In front of the toy astronaut stands a console with two levers, which he holds. Datum: x rearward from the main shaft, y from the centre plane, z from the floor.

It plugs on the deck at z 51, over two pegs 2.5 mm thick and 2.9 tall at x −16, y ±2.5. The hands are sleeves with a 3.25 mm bore, centred at x −16.1, y ±8, from z 64.05 to 68.55. They are lowered onto the levers from above with the whole figure.

The hood's opening ahead begins at x −19.1 and is 20.4 wide. The seat begins at x −7.7. The astronaut's legs reach forward to x −12.6, between y ±6.3, above z 55.2.

A finger may push a lever's top sideways with 10 N. White, 100,000 a year, up to 60 °C.

The hands set the levers: 3.16 mm thick at the foot and at most 3.12 mm in the hand's 3.25 mm bore, rising to z 70.2 so that they enter before the hands reach their place. A thicker collar of 3.7 mm ends at z 63.85, just under the hand. Above it, a finger's 10 N at the tip gives 63 N·mm where the draft leaves the lever 3.13 mm thick. On 3.0 mm³ that is 21 MPa, about half the yield of ABS.

The body stops at z 62.3. Behind x −13.4 it is cut away between y ±8, which frees the legs and leaves a low cheek on each side, running back to the seat.

I mould it in white ABS. Levers, body and peg holes all point up or down, so a plain two-plate mould parted at the foot is enough. Two pockets from below thin the block under the levers and leave a 1.2 mm roof. The peg holes grip on three narrow lands, so a thumb can press the console home.

The part in CadQuery (millimetres):

```python
"""Lever console."""

from math import radians, tan
import cadquery as cq

SIDES = (1, -1)  # right (+y), left (-y)

LONG_DRAFT = 0.6
PEG = 2.5
CRUSH = 0.04
LOBE = 0.12
DECK = 51.0
CONSOLE_PEG = (-16, 2.5)
DECK_GRIP = 2.9
SEAT_FRONT = -7.7
CONSOLE_HALF, CONSOLE_TOP = 9.9, 62.3
LEVER, LEVER_D = (-16.1, 8.0), 3.1
HAND_Z = 66.3
HAND_HEIGHT = 4.5


def crush_bore(d, depth):
    """Three narrow lands, which a round peg of size d crushes: the lobes between them give, so a thumb presses it home."""
    tight = d - CRUSH
    return (
        cq.Workplane("XY")
        .polygon(3, 2 * tight)
        .extrude(depth)
        .edges("|Z")
        .fillet(tight / 2 - LOBE)
        .rotate((0, 0, 0), (0, 0, 1), 15)
    )


def peg_hole(d, depth):
    """The tight hole for a peg of size d, with a lead-in at its mouth."""
    lead_in = cq.Workplane("XY").circle(d / 2 + 0.2).extrude(0.3, taper=45)
    return crush_bore(d, depth).union(lead_in)


x, y = LEVER
console = (
    cq.Workplane("XZ")
    .polyline([
        (x - 2.4, DECK), (x - 2.2, CONSOLE_TOP), (x + 2.4, CONSOLE_TOP), (x + 3.2, 55.5),
        (SEAT_FRONT - 0.3, 55.5), (SEAT_FRONT - 0.2, DECK),
    ])
    .close()
    .extrude(CONSOLE_HALF, both=True)
)
console = console.edges("|Y").edges(">Z").edges("<X").fillet(0.6)
console = console.edges("|Y").edges(">Z").edges(">X").fillet(1)
console = console.edges(cq.selectors.NearestToPointSelector((SEAT_FRONT - 0.3, 0, 55.5))).fillet(0.5)

sides = (
    cq.Workplane("XY", origin=(-12.5, 0, DECK))
    .rect(25, 2 * CONSOLE_HALF)
    .extrude(63 - DECK, taper=LONG_DRAFT)
)
console = console.intersect(sides)

spread = 2 * (63 - DECK) * tan(radians(LONG_DRAFT))
seat = (
    cq.Workplane("XY", origin=((x + 2.7) / 2, 0, DECK))
    .rect(-(x + 2.7), 2 * y)
    .workplane(offset=63 - DECK)
    .rect(-(x + 2.7) + spread, 2 * y + spread)
    .loft(ruled=True)
)
console = console.cut(seat)

lever_r = LEVER_D / 2 + 0.03
tip_r = lever_r - (69.0 - CONSOLE_TOP) * tan(radians(LONG_DRAFT))

for side in SIDES:
    socket = (CONSOLE_PEG[0], side * CONSOLE_PEG[1])
    pocket = (
        cq.Workplane("XY", origin=(x + 0.05, side * 6.8, DECK))
        .rect(2.7, 3.8)
        .extrude(CONSOLE_TOP - 1.2 - DECK, taper=LONG_DRAFT)
    )
    bore = (
        cq.Workplane("XY", origin=(*socket, DECK + DECK_GRIP))
        .circle((PEG - 0.1) / 2)
        .extrude(CONSOLE_TOP - 1.2 - DECK - DECK_GRIP, taper=LONG_DRAFT)
    )
    console = (
        console.cut(pocket)
        .cut(peg_hole(PEG, DECK_GRIP + 0.1).translate((*socket, DECK)))
        .cut(bore)
    )

    collar = (
        cq.Workplane("XY", origin=(x, side * (y - 0.1), CONSOLE_TOP - 0.2))
        .circle(3.7 / 2)
        .extrude(HAND_Z - HAND_HEIGHT / 2 - CONSOLE_TOP)
        .faces(">Z")
        .edges()
        .chamfer(0.2)
    )
    pin = (
        cq.Workplane("XZ", origin=(x, side * y, 0))
        .polyline([
            (0, CONSOLE_TOP), (lever_r, CONSOLE_TOP), (tip_r, 69.0), (tip_r - 0.2, 69.2),
            (1.15, 69.2), (1.15, 70.0), (0.95, 70.2), (0, 70.2),
        ])
        .close()
        .revolve(360, (0, 0), (0, 1))
    )
    console = console.union(collar).union(pin)

result = console
```
